This is the floor of a bench instrument: it carries the circuit board, holds both end panels and earths them all. Measure x from the centreline, y from the rear end and z from the underside. The end frames stand 218 mm apart, and each panel is held by M3 screws at x = ±85.5, z = 10 that reach 7.8 mm past the frame. The 163 mm wide board lies at z = 5 on fourteen M3 points: (-76, 6), (12, 21), (47, 21), (76, 29), (±76, 85), (6.3, 142), (30.3, 142), (-73.7, 142), (-49.7, 142), (18.3, 198), (-61.7, 198), (59.5, 198) and (-20.5, 198). A steel cover, 177.6 mm wide inside, slides over and is screwed from below with M3 at x = ±78, y = 44 and 174. It brings down 150 N, while the feet stand at x = ±65. Indoor use; 300 a year.

The panel screws run along the depth, so the part needs solid metal at both edges. An extrusion in 6063-T6 gives that without added brackets. The floor and side walls are 2 mm, and each wall ends in a solid edge 5.4 wide and 6 mm high, centred on the screw. The M3 thread is 9 mm deep in an 11 mm hole, which takes the 7.8 mm reach and leaves 1.2 mm of metal beside it.

The profile is 176.4 mm wide. That leaves 0.6 mm each side in the cover, so a profile 1 mm over size still goes in. Fourteen 5.4 mm holes take press-in standoffs and four 4.2 mm holes take clinch nuts, because 2 mm of floor is thin for tapped threads. The cover's load comes down its sides, 24 mm outside the feet: 75 N x 24 mm on a 218 x 2 mm section is about 12 MPa. A conducting conversion coat keeps every joint earthed.

CAD program (FreeCAD, mm):

```python
"""Base. Here y counts from the rear of the case: the base's own rear end, the brief's y = 0, lies at y = 11."""

import FreeCAD as App
import Part
from FreeCAD import Vector

M3 = 3
M3_CORE = 2.5
STANDOFF_D = 5.4
CLINCH_HOLE = 4.2
LENGTH = 240
FLANGE_T = 2
PANEL_T = 2
PANEL_Y = 7
INSIDE_Y = PANEL_Y + PANEL_T
SCREW_X = 85.5
SCREW_Z = 15
BODY_Y = INSIDE_Y + FLANGE_T
BODY_L = LENGTH - 2 * BODY_Y
LIP_GRID = (156, 130)
BASE_W, BASE_T, BASE_R = 176.4, 2, 4  # a profile 1 mm over size still enters the cover
BEAD_H, BEAD_R, BEAD_THREAD, BEAD_DRILL = 6, 1, 9, 11  # solid edges, drilled in a jig for the panel screws
FOOT_H = 5
CHANNELS = (40, -40)
BNC_XS = (29.5, 9.5)
STAGE_X = -21.7
CARD_Y = 181
CARD_HOLES = [(-12, -28), (12, -28), (0, 28)]  # for a small card on pillars above the board; it fits one way round only
BOARD_SCREWS = [(-76, 17), (12, 32), (47, 32), (76, 40), (-76, 96), (76, 96), *[(c + sum(BNC_XS) / 2, 209) for c in CHANNELS]]
PILLARS = [(c + STAGE_X + x, CARD_Y + y) for c in CHANNELS for x, y in CARD_HOLES]
COVER_SCREWS = [(x * LIP_GRID[0] / 2, LENGTH / 2 + y * LIP_GRID[1] / 2) for x in (-1, 1) for y in (-1, 1)]


def fillet_along(body, radius, corners):
    """Round the lengthwise edges at these (x, z) corners, on both sides."""
    edges = [
        e for e in body.Edges
        if any(
            Vector(abs(e.CenterOfMass.x), e.CenterOfMass.y, e.CenterOfMass.z).distanceToPoint(Vector(x, LENGTH / 2, z)) < 0.01
            for x, z in corners
        )
    ]
    return body.makeFillet(radius, edges)


def hole(x, y, diameter):
    """A cutter up through the floor."""
    return Part.makeCylinder(diameter / 2, BASE_T + 2, Vector(x, y, -1))


bead_z = SCREW_Z - FOOT_H
outer_x = BASE_W / 2
wall_x = outer_x - BASE_T
bead_x = 2 * SCREW_X - outer_x
bead_low, bead_top = bead_z - BEAD_H / 2, bead_z + BEAD_H / 2

# right half of the section, from the bottom outer corner round to the floor
half = [
    (outer_x, 0),
    (outer_x, bead_top),
    (bead_x, bead_top),
    (bead_x, bead_low),
    (wall_x, bead_low),
    (wall_x, BASE_T),
]
section = half + [(-x, z) for x, z in reversed(half)]
points = [Vector(x, BODY_Y, z) for x, z in section]
base = Part.Face(Part.makePolygon(points + [points[0]])).extrude(Vector(0, BODY_L, 0))

base = fillet_along(base, BASE_R, [(outer_x, 0)])
base = fillet_along(base, BASE_R - BASE_T, [(wall_x, BASE_T)])
base = fillet_along(base, BEAD_R, [(outer_x, bead_top), (bead_x, bead_top), (bead_x, bead_low)])

cutters = []
for y, inward in ((BODY_Y, Vector(0, 1, 0)), (LENGTH - BODY_Y, Vector(0, -1, 0))):
    for x in (-SCREW_X, SCREW_X):
        at = Vector(x, y, bead_z)
        drill = Part.makeCylinder(M3_CORE / 2, BEAD_DRILL, at, inward)
        thread = Part.makeCylinder(M3 / 2, BEAD_THREAD, at, inward)
        cutters.append(drill.fuse(thread))
cutters += [hole(x, y, STANDOFF_D) for x, y in BOARD_SCREWS + PILLARS]
cutters += [hole(x, y, CLINCH_HOLE) for x, y in COVER_SCREWS]

result = base.cut(cutters).removeSplitter()
Part.show(result)
```
